Damp air from the drone's chamber has to cross the electrics bay without touching the electrics. Carry it from a 76 mm hole in the bay's front wall to an 80 mm fan at the back.

Datum: the hole's centre, on the wall's rear face. The fan's centre is 41 mm lower, and its face is 153.8 mm behind the wall, with 3 mm foam on it to be squeezed by a third. A louvre on the wall's far side has four M4 screws on a 71.5 mm square, which should hold the duct too; they reach 6.8 mm past the wall's rear face.

From 102 mm behind the wall, a bundle of leads crosses, its underside 1 mm above the datum. A battery case stands 44.5 mm to one side. Flow is 110 m³/h, at −10 to 40 °C. Sixty a year.

An offset tube with a flange would need a mould or several joints; at 60 a year it's printed in ASA, which stands the temperatures.

The bore is 76 mm in every section parallel to the wall, so 110 m³/h moves at 6.7 m/s, and at 7.4 m/s in the slant. The wall is 1.6 mm in the same sections, which leaves 1.45 mm square to the surface at the slant's top and underside. The tube drops its 41 mm between 8 and 95 mm behind the wall, then runs level to 151.8 mm. By the time it meets the leads its top is 1.4 mm below the datum, 2.4 mm clear of them. The mouth leaves 2 mm for the 3 mm foam.

The flange is 84 mm square, 2.5 mm short of the battery, and 8 mm thick: four 5 mm holes take heat-set M4 inserts, with room for the screws' ends.

It prints standing on that flange. The slanting part leans 25° from upright, so it needs no support.

CAD program (build123d, mm):

```python
"""Air duct."""

from build123d import *

FAN_Z = 229
FAN_PITCH = 71.5
VENT_Z = 270
DUCT_BORE = 76
DUCT_WALL = 1.6
DUCT_Z = (8, 95, 151.8)
INSERT = (5, 4, 6)  # hole, thread, length
EX, EY, EZ = Vector(1, 0, 0), Vector(0, 1, 0), Vector(0, 0, 1)
ON_BASE = (Align.CENTER, Align.CENTER, Align.MIN)


def place(point, z=EZ, x=None):
    """A frame at point with its z axis, and if it matters its x axis, as given."""
    z = Vector(z)
    return Location(Plane(origin=point, x_dir=x if x is not None else EY if abs(z.X) > 0.99 else EX - z * z.X, z_dir=z))


def square(pitch, other=None):
    return [(a * pitch / 2, b * (other or pitch) / 2) for a in (-1, 1) for b in (-1, 1)]


def rod(points, way, d, length, mode=Mode.ADD):
    with Locations(*[place(p, way) for p in points]):
        Cylinder(d / 2, length, align=ON_BASE, mode=mode)


(flange_t, slant, mouth), drop = DUCT_Z, Vector(0, FAN_Z - VENT_Z, 0)
with BuildPart() as duct:
    with BuildSketch():
        RectangleRounded(84, 84, 5)
        Circle(DUCT_BORE / 2, mode=Mode.SUBTRACT)
    extrude(amount=flange_t)
    for start, way in ((EZ * flange_t, drop + EZ * (slant - flange_t)), (drop + EZ * slant, EZ * (mouth - slant))):
        with BuildSketch(Plane(origin=start, x_dir=EX, z_dir=EZ)):
            Circle(DUCT_BORE / 2 + DUCT_WALL)
            Circle(DUCT_BORE / 2, mode=Mode.SUBTRACT)
        extrude(amount=way.length, dir=way.normalized())
    rod(square(FAN_PITCH), EZ, INSERT[0], flange_t, Mode.SUBTRACT)  # M4 heat-set inserts

result = duct.part
```
